We need a holder for a rubber buffer that softens the blow when a robot joint's brake pin catches. Zero is the top of the joint's rear plate, on the pin's axis.

The aluminium plate has an 11.0 mm hole. It is 5.5 mm thick in the large joints and only 3.5 mm in the small ones, and one part must suit both. The buffer is a rubber sleeve, 9.2 mm in free outside diameter and 13 mm long, with its top at 0. Inside it sits a 6 mm steel guide that reaches down to -15 mm and can move sideways by about 1 mm.

Below the plate there is a slot 12 mm wide, free down to -15.5 mm. Above it, two legs stand 13 mm apart, and a moving collar comes down to +1.5 mm. The pin may be struck sideways with 1.4 kN at +5.5 mm. Each arm holds six; plan for 6,000 a year.

The buffer is 13 mm long but the thinner plate only 3.5 mm, so most of the rubber needs a wall of its own. The 12 mm slot leaves little room for one. A turned C45 sleeve carries the load in 0.8 mm of wall, with 10.6 mm outside and a 9 mm bore that squeezes the 9.2 mm rubber.

Only the top 5.5 mm is larger, at 11.04 mm, for a press fit of 0.04 mm in the plate. The slimmer body below drops through the hole freely, and a short cone leads the seat in.

A 12.5 mm flange, 1 mm high, sets the depth. It fits between the legs and stays 0.5 mm under the collar.

At the bottom a lip narrows the bore to 8 mm. The rubber stands on it, and the 6 mm guide passes through with 1 mm to spare all round, so it can give way under the blow.

The part in CadQuery (millimetres):

```python
"""Brake socket."""

import cadquery as cq

PRESS = 0.01
LEAD_IN, EDGE = 0.5, 0.3
GUIDE_TOP = 1
BUFFER_D = 9
BUFFER_LENGTH = 13
BUFFER_SEAT = 11
BUFFER_FLANGE = 12.5


def brake_socket_profile():
    """From the top of the rear plate, into which it is pressed. The buffer stands on its lip."""
    seat, body, bore, bottom = BUFFER_SEAT / 2 + 2 * PRESS, BUFFER_SEAT / 2 - 0.2, BUFFER_D / 2, -BUFFER_LENGTH - 1
    flange = BUFFER_FLANGE / 2
    return [
        (bore - 0.5, bottom),
        (body - EDGE, bottom),
        (body, bottom + EDGE),
        (body, -6.5),
        (seat, -5.5),
        (seat, 0),
        (flange, 0),
        (flange, GUIDE_TOP - EDGE),
        (flange - EDGE, GUIDE_TOP),
        (bore + LEAD_IN, GUIDE_TOP),
        (bore, GUIDE_TOP - LEAD_IN),
        (bore, -BUFFER_LENGTH),
        (bore - 0.5, -BUFFER_LENGTH),
    ]


profile = brake_socket_profile()

result = cq.Workplane("XZ").polyline(profile).close().revolve(360, (0, 0, 0), (0, 1, 0))
```
